In a robot's equipment box the power board and the main contactor should be built up and tested on the bench, then dropped in together. Design the carrier for them; 50 a year. Coordinates are from its centre, on the box's floor.

- Floor threads M4 at (±80, ±44), reached only from straight above. Screw heads are 7.6 mm.
- Power board: 150 x 78 mm, centred at (-25, 0). M3 holes at x -95.5, -25 and 45.5, y ±34.5. Its underside lies 8 mm above the floor, and soldered pins stick out below.
- Contactor: 120 g, centred at (78, 0), with M4 feet at y ±32. The foot plate reaches y ±39.
- Free floor: x -138 to 107, y -63 to 65.
- The floor is flat steel; the robot jolts over door sills.

The load is a few hundred grams, so a flat 2 mm sheet of 5052 screwed to the floor at four points is plenty. It is laser cut and deburred, with no bends and no coating.

At 208 x 100 mm it reaches under board and contactor and stays inside the free floor, 3 mm from the nearest neighbour. The floor screws pass 4.5 mm holes near the long edges. Their heads clear the board and the contactor's feet by 1.2 mm, so a driver reaches them with everything mounted.

Six 4.2 mm holes take self-clinching standoffs and two 4 mm holes take clinched M4 studs for the contactor. Both kinds end flush below, so the tray lies flat and its fasteners can't drop out on the bench. Above the sheet 6 mm remain under the board for its soldered pins.

The model, in OpenSCAD:

```openscad
// Power tray.

$fn = 96;
eps = 0.01;

CLEAR_M4 = 4.5; // clearance hole
STANDOFF_D = 4.2;

TRAY_T = 2;
POWER_TRAY_L = 208;
POWER_TRAY_W = 100;
POWER_TRAY_CORNER = 4;
POWER_TRAY_SCREWS = corners(80, 44);
POWER_BOARD_X = -25;
POWER_BOARD_HOLES = [for (x = [-70.5, 0, 70.5], y = [-34.5, 34.5]) [x, y]];
CONTACTOR_X = 78;
FOOT_Y = 32;
FEET = [[0, -FOOT_Y], [0, FOOT_Y]];
STUD_D = 4;

// Four places, x and y to either side of the middle.
function corners(x, y) = [for (i = [-1, 1], k = [-1, 1]) [i * x, k * y]];

// Round holes through the tray.
module holes(places, d) {
    for (p = places)
        translate([p[0], p[1], -eps])
            cylinder(h = TRAY_T + 2 * eps, d = d);
}

// A plate with round corners.
module flat_plate(length, width, corner, thick) {
    linear_extrude(thick)
        offset(r = corner)
            square([length - 2 * corner, width - 2 * corner], center = true);
}

difference() {
    flat_plate(POWER_TRAY_L, POWER_TRAY_W, POWER_TRAY_CORNER, TRAY_T);
    holes(POWER_TRAY_SCREWS, CLEAR_M4);
    translate([POWER_BOARD_X, 0, 0])
        holes(POWER_BOARD_HOLES, STANDOFF_D);
    translate([CONTACTOR_X, 0, 0])
        holes(FEET, STUD_D);
}
```
